In a small crank drive, this part joins the crank pin to a sliding rod. Both pins are parallel and at the same height.

- The crank pin runs on a 30 mm radius. The rod's pin slides on a line through the crank's centre, between 50 and 110 mm from it.
- Each pin is a 6 mm shoulder with 4.4 mm of free length between a washer and the screw's head.
- A plain bush goes into each end: 8 mm outside, 3 mm long under a flange 12 mm across and 1 mm thick. The flange faces the screw's head. The bushes must hold by their fit.
- At the rod's pin, a step stands 7 mm from the pin's axis, on the side away from the crank.
- Load: 75 N, push and pull, 120 turns a minute.
- Indoor use without lubrication; 2,000 a year.

The rod's pin ranges from 50 to 110 mm, so the eyes are 80 mm apart, the mean of the two. The bushes have 3 mm under the flange, so the sheet is 3 mm. With the 1 mm flange that leaves 0.4 mm of side play on the pins.

The flat outline needs only a laser. Galvanised sheet saves plating it afterwards. Laser holes are too rough for a press fit, so both eyes are drilled and reamed to 8 H7 in one jig, which also holds their spacing. Each eye has a small countersink on the side where the bush enters.

The width is 12 mm, to back the whole flange, and the round ends pass the step by 1 mm. Strength does not decide anything here. Beside an eye, 4 x 3 mm of steel carries 75 N, or about 6 MPa.

The part in build123d (millimetres):

```python
"""Link. The outer side, from which the bushes are pressed in, lies on z = 0."""

from build123d import *

EYE_D = 8
LINK_L, LINK_W, LINK_T = 80, 12, 3
BREAK = 0.3

with BuildPart() as link:
    with BuildSketch():
        with Locations((LINK_L / 2, 0)):
            SlotCenterToCenter(LINK_L, LINK_W)
    extrude(amount=LINK_T)
    with Locations(Plane.YX), Locations((0, 0), (0, LINK_L)):
        CounterSinkHole(EYE_D / 2, EYE_D / 2 + BREAK, counter_sink_angle=90)

result = link.part
```
